An 80 g battery pack lies in a pocket of a household robot that is shipped by parcel. Walls hold the pack sideways; this part stops it from lifting and rattling once the cover is closed.

Requirements, from the middle of the pack's top:
- The top is 52 mm long. It is flat over a width of 14.5 mm, and its edges are round beyond that.
- Two ribs of the cover end 2.1 mm above it. At its end each is 33.7 mm long and 1.3 mm wide; they run lengthwise, 7 mm apart between centres.
- The gap varies a little with the pack and the mouldings, and the part must always stay under pressure.
- It may not press hard enough to dent the cells.
- It must stay in place while the cover is off for repair.
- Yearly need: 50,000.

A soft spring that fills an uneven gap can simply be a piece of foam. It is 3 mm thick, so the ribs squeeze it by 0.9 mm, or 30%. While the foam is new, the gap could grow by those 0.9 mm before the pack came loose, and the foam stays soft enough to spare the cells. Foam that is kept squeezed for years doesn't spring back fully, though. The sheet must therefore be a soft polyurethane foam of low compression set: if it loses no more than a fifth of the squeeze, or 0.2 mm, the gap can still grow by 0.7 mm.

The outline is 36 x 12 mm. That covers both ribs, which reach 33.7 mm in length and 8.3 mm across their outer faces, with at least 1 mm over on every side. It also stays on the flat 14.5 mm strip of the pack, where its adhesive can hold.

The foam comes as self-adhesive sheet and is cut on a steel-rule die, with 1 mm corner radii. Stuck to the pack, it stays there when the cover is lifted off.

CAD program (build123d, mm):

```python
"""Battery pad."""

from build123d import *

DRAFT = 1
PAD = (36, 12)
PAD_T = 3


def drafted(face, root, tip, mode=Mode.ADD, draft=DRAFT):
    """A flat outline drawn from the height root to the height tip; it narrows on the way."""
    with BuildPart() as feature:
        extrude(Pos(Z=root) * (face if face.normal_at().Z > 0 else -face), amount=abs(tip - root), taper=draft)
        if tip < root:
            mirror(about=Plane.XY.offset(root), mode=Mode.REPLACE)
    add(feature.part, mode=mode)


def oblong(x, y, length, width, r=0):
    with BuildSketch() as s, Locations((x, y)):
        RectangleRounded(length, width, r) if r else Rectangle(length, width)
    return s.face()


with BuildPart() as p:
    drafted(oblong(0, 0, *PAD, 1), 0, PAD_T, draft=0)

result = p.part
```
